Carries a hand lever's torque through a switch box's side wall to a drive link inside. Its inner end also stops a spring-driven cam.

- Datum: the wall's inner face.
- Outward: wall to 1.2 mm and guard from 4.0 to 5.5 mm, both with 12.4 mm holes; lever from 6.2 to 8.7 mm, with an 8.6 mm square hole and held by an M5 screw.
- Inward: link, 2 mm thick with an 8.6 mm square hole, from 1.5 to 3.5 mm; bracket with a 7.2 mm hole from 5.0 to 7.0; cam from 7.1 to 9.1, whose fork strikes a 7 mm round; a spring begins at 10.7.
- Lever and link squares are in line.
- Worst torque: 11.4 N m. Swing 46°.
- A wave washer under the lever pulls the shaft outward.
- Damp air; 60,000 a year.

Everything sits on one axis with sizes that step down from a collar, which suits cold forming. I use C10C, drill and tap it, and zinc plate it.

- A 16 mm flange, 1.5 mm thick, bears on the wall's inner face. It takes the washer's pull and sets the link's place.
- A 12 mm journal, 6.2 mm long, runs in wall and guard with 0.2 mm clearance all round.
- The outer square is 8.5 mm and ends 0.2 mm below the lever's face, so the screw clamps the lever and not the shaft. The M5 thread is 7.5 mm deep.
- The inner square passes through the link and is peened over it to a head 11.4 mm across and 1 mm high. That leaves 0.5 mm to the bracket.
- The 7 mm tip runs through bracket and cam and ends 0.6 mm beyond, so the fork always meets full metal.

In the 2 mm link, 11.4 N m over half of each flat presses about 240 MPa. That contact sets the size of the square.

The part in build123d (millimetres):

```python
"""Shaft. z = 0 is the link's inner face; the square is peened over it."""

from build123d import *

T = 1.2
HALF = 81
LEVER_X = 86
LEVER_T = 2.5
PLATE, SET_H = 2, 1  # plates; heads of riveted pins
SHAFT_D, SQUARE, SQUARE_R, TIP_D, FLANGE_D, FLANGE_T = 12, 8.5, 0.8, 7, 16, 1.5
PEEN_D, PEEN_L, TAP_L = 11.4, 1.9, 7.5
LINK_X = HALF - T - FLANGE_T - PLATE
STAND_OFF = 5
BRACKET_X = HALF - T - STAND_OFF - PLATE
CAM_X = BRACKET_X - 0.1 - PLATE
TIP_X = CAM_X - 0.6
riveted = True

with BuildPart() as shaft:
    for d, start, end in ((TIP_D, TIP_X, LINK_X), (FLANGE_D, LINK_X + PLATE, HALF - T), (SHAFT_D, HALF - T, LEVER_X)):
        with BuildSketch(Plane.XY.offset(start - LINK_X)):
            Circle(d / 2)
        extrude(amount=end - start)
    top = LEVER_X + LEVER_T - 0.2 - LINK_X
    with BuildSketch(Plane.XY.offset(top)):
        RectangleRounded(SQUARE, SQUARE, SQUARE_R)
    extrude(amount=-top if riveted else -top - PEEN_L)
    if riveted:
        Cylinder(PEEN_D / 2, SET_H, align=(Align.CENTER, Align.CENTER, Align.MAX))
    with Locations((0, 0, top)):
        CounterBoreHole(2.1, 2.5, TAP_L, TAP_L + 1.5)  # M5

result = shaft.part
```
